- 200,000 a year, two in each floor robot.
- Job: passes a fingertip's push down to a small switch on a circuit board.
- Datum: top of the switch's plunger at rest, height 0, on the button's axis.
- Switch: plunger 3.5 mm across, stroke 0.25 mm, 1.6 N.
- Floor between button and switch: from 1.4 to 3.4 mm up, with a 5 mm hole on the axis.
- Bezel above: a plate from 9.4 to 11.4 mm up, with a 16.9 mm hole. The button must not fall out through it, and should stand slightly proud.
- Beside it: a post of 2.6 mm radius, 12.5 mm from the axis. The outer walls are 11 mm from the axis.
- Indoors, dusty, wiped with a damp cloth.

The button has to reach 9.4 mm down from the bezel to a switch behind a floor, stay captive, and never block the 0.25 mm stroke.

It is a cap 16.5 mm across with a thin central stem, 2.8 mm at the tip, which passes the 5 mm hole with about 1 mm all round. The top stands 0.5 mm above the bezel's plate. A flange 18.5 mm across keeps it in, and still clears the post by 0.65 mm.

The flange has 0.4 mm of room under the bezel. The skirt's foot has 0.65 mm above the floor, which is the stroke plus 0.4. Moulding scatter in several parts can use up that room before the switch stops clicking. The price is that a hard push ends on the switch and not on the floor.

Polycarbonate is tough enough for a 1.5 mm top and a 1.2 mm skirt. The gate goes on the flange, where the bezel hides it.

The model, in build123d:

```python
"""Button, upright on the z axis. z = 0 is the ground under the robot; the brief's datum, the top of the plunger at rest, is at z = 62.6."""

from build123d import *

WALL = 2
BUTTON_D = 16.5
BUTTON_TOP = 74.5
BUTTON_TRAVEL, BUTTON_PLAY = 0.25, 0.4  # the switch's stroke, and the room left above and below it
DISH_Z = 74
POCKET_Z = 66
BOARD_Z = 56
BOARD_T = 1.6
BOARD_TOP = BOARD_Z + BOARD_T
TACT_H = 5  # height of the top of the switch's plunger over the board, at rest

r, flange, foot, tip = BUTTON_D / 2, DISH_Z - WALL - BUTTON_PLAY, POCKET_Z + BUTTON_TRAVEL + BUTTON_PLAY, BOARD_TOP + TACT_H
with BuildPart() as button:
    with BuildSketch(Plane.XZ):
        Polygon((0, tip), (1.4, tip), (1.55, BUTTON_TOP - 1.5), (r - 1.4, BUTTON_TOP - 1.5), (r - 1.3, foot), (r - 0.1, foot), (r, flange - 1.2), (r + 1, flange - 1.2),
                (r + 1, flange), (r, flange), (r, BUTTON_TOP - 0.4), (r - 0.4, BUTTON_TOP), (0, BUTTON_TOP), align=None)
    revolve()

result = button.part
```
